Users of a walking trainer lean on their forearms. Design the open channel that one forearm lies in, for arms up to 68 mm wide. The hand reaches forward to a grip, so the wrist end must stay low.

Datum: midway between two supports, on their flat tops; x rearward, z up.

- Supports: tops 42 mm long and 62 mm wide, centred at x = ±50; M5 threads on the centre line at x = ±39 and ±61.
- Side plates: 3 mm thick, with inner faces at y = ±41; each is held by 3.5 mm tapping screws at x = −44 and 85, z = 4.
- Pad: 204 × 42 × 8 mm, glued to the floor, so nothing may stand up under it.
- A thin webbing strap may be passed over the arm.

Load: 500 N downward on the floor. Skin contact, sweat, daily wiping. 120 a year.

The walls lean in again at the top, there are slots through both sides and screw bosses on the outside. A mould would need slides for these, which 120 pieces a year do not repay. Sintered PA12 needs no tool.

The channel is 225 mm long and open at both ends, with 3 mm walls and 76 mm inside at its widest. Its walls stand 53 mm above the floor in the middle and fall to 19 mm at the wrist. With square edges their rims would stand only 69.5 mm apart at the top, and a wide arm would chafe on them. The edges of the rims are therefore rounded to 1 mm, which leaves 70 mm between them, 1 mm on each side of a 68 mm arm. The rounding runs on round the open ends and along the outer edges of the underside. The slots' edges have it too, inside and out.

The floor is 7 mm thick over the supports. There, 3 mm counterbores sink the M5 button heads below the pad and leave 4 mm under them. Between the supports the floor is cored from below to 3 mm; it spans only 58 mm, and the side walls stiffen it.

Curved 4 mm slots take the strap. Four bosses, 8 mm deep, give the tapping screws more to bite in than the wall alone.

The model, in FreeCAD:

```python
"""Forearm trough. The origin lies 38 mm below the brief's datum: the supports' tops are at z = 38."""

import math

import FreeCAD as App
import Part
from FreeCAD import Vector

Y = Vector(0, 1, 0)
Z = Vector(0, 0, 1)
SIDES = -1, 1


def grid(us, vs):
    return [(u, v) for u in us for v in vs]


CLEAR = {3: 3.4, 4: 4.5, 5: 5.5, 6: 6.6, 8: 9, 10: 11}
COUNTERBORE = {3: 6.5, 4: 8, 5: 10, 6: 11, 8: 15}
REST_POSTS = (-50, 50)
REST_POST_H = 38
TROUGH_OUTLINE = [(-125, 42), (-125, 64), (-25, 98), (55, 98), (100, 80), (100, 50), (92, REST_POST_H), (-74, REST_POST_H), (-84, 42)]
TROUGH_SECTION, TROUGH_WALL, TROUGH_FLOOR, TROUGH_GRIP = [(32, 34), (41, 56), (41, 84), (36, 106)], 3, 45, 4
REST_CHEEK_Y = TROUGH_SECTION[1][0]
REST_CHEEK_SCREWS = grid((-44, 85), (42,))


def on_x(spots, x):
    return [Vector(x, y, z) for y, z in spots]


def on_y(spots, y):
    return [Vector(x, y, z) for x, z in spots]


def on_z(spots, z):
    return [Vector(x, y, z) for x, y in spots]


def holes(points, way, d, depth):
    """Cylinders that run into the work from points on its surface; way points out of the work."""
    return [Part.makeCylinder(d / 2, depth, point, way * -1) for point in points]


def counterbored(shape, points, way, screw, head_depth, depth):
    shape = shape.cut(holes(points, way, CLEAR[screw], depth))
    return shape.cut(holes(points, way, COUNTERBORE[screw], head_depth))


def corners(points):
    """Each corner with the directions to its neighbours and half the angle between them."""
    found = []
    for i, point in enumerate(points):
        u = (points[i - 1] - point).normalize()
        v = (points[(i + 1) % len(points)] - point).normalize()
        found.append((point, u, v, u.getAngle(v) / 2))
    return found


def inset(points, amount):
    """The corners of a convex polygon with its sides moved inwards."""
    return [p + (u + v).normalize() * (amount / math.sin(half)) for p, u, v, half in corners(points)]


def outline(points, radius):
    """A polygon with rounded corners."""
    arcs = []
    for p, u, v, half in corners(points):
        reach = radius / math.tan(half)
        middle = p + (u + v).normalize() * (radius / math.sin(half) - radius)
        arcs.append((p + u * reach, middle, p + v * reach))
    edges = []
    for arc, following in zip(arcs, [*arcs[1:], arcs[0]]):
        edges.append(Part.Arc(*arc).toShape())
        edges.append(Part.LineSegment(arc[2], following[0]).toShape())
    return Part.Face(Part.Wire(edges))


def both_sides(half):
    """An outline from its half at +u."""
    return [*half, *[(-u, v) for u, v in reversed(half)]]


def slot_arc(start, middle, end, width):
    """A slot with round ends along an arc."""
    r = width / 2
    centre = Part.Arc(start, middle, end).toShape().Curve.Center
    a = (start - centre).normalize()
    m = (middle - centre).normalize()
    b = (end - centre).normalize()
    # directions out of the slot's ends, square to the radii
    a_out = (a - m * (1 / a.dot(m))).normalize()
    b_out = (b - m * (1 / b.dot(m))).normalize()
    return Part.Face(Part.Wire([
        Part.Arc(start + a * r, middle + m * r, end + b * r).toShape(),
        Part.Arc(end + b * r, end + b_out * r, end - b * r).toShape(),
        Part.Arc(end - b * r, middle - m * r, start - a * r).toShape(),
        Part.Arc(start - a * r, start + a_out * r, start + a * r).toShape(),
    ]))


TROUGH_SCREWS = [(post + x, 0) for post in REST_POSTS for x in (-11, 11)]


def make_forearm_trough():
    trough = outline(on_y(TROUGH_OUTLINE, -50), 5).extrude(Y * 100)
    section = on_x(both_sides(TROUGH_SECTION), -130)
    trough = trough.common(outline(section, 6).extrude(Vector(260, 0, 0)))

    low, *upper = [(p.y, p.z) for p in inset(section, TROUGH_WALL)[:len(TROUGH_SECTION)]]
    share = (TROUGH_FLOOR - low[1]) / (upper[0][1] - low[1])
    floor_corner = (low[0] + share * (upper[0][0] - low[0]), TROUGH_FLOOR)
    hollow = outline(on_x(both_sides([floor_corner, *upper]), -130), 3)
    trough = trough.cut(hollow.extrude(Vector(260, 0, 0)))

    # curved slots for a forearm strap
    slot = slot_arc(*on_y([(-34, 74), (22, 68), (78, 74)], -50), 4)
    trough = trough.cut(slot.extrude(Y * 100))

    # rims and slots, for bare skin; it runs on along all edges that join these smoothly
    trough = trough.makeFillet(1, [e for e in trough.Edges if isinstance(e.Curve, Part.Circle)])

    for s in SIDES:  # bosses for the cheeks
        spots = on_y(REST_CHEEK_SCREWS, s * REST_CHEEK_Y)
        bosses = [Part.makeCylinder(3.9, 8, spot, Y * -s) for spot in spots]
        trough = trough.fuse(bosses).removeSplitter()
        trough = trough.cut(holes(spots, Y * s, 2.8, 12))

    # cored between the posts
    core = outline(on_z([(-28, -29), (28, -29), (28, 29), (-28, 29)], REST_POST_H), 4)
    trough = trough.cut(core.extrude(Z * (TROUGH_FLOOR - TROUGH_WALL - REST_POST_H)))
    return counterbored(trough, on_z(TROUGH_SCREWS, TROUGH_FLOOR), Z, 5, TROUGH_FLOOR - REST_POST_H - TROUGH_GRIP, 20)


result = make_forearm_trough()
Part.show(result)
```
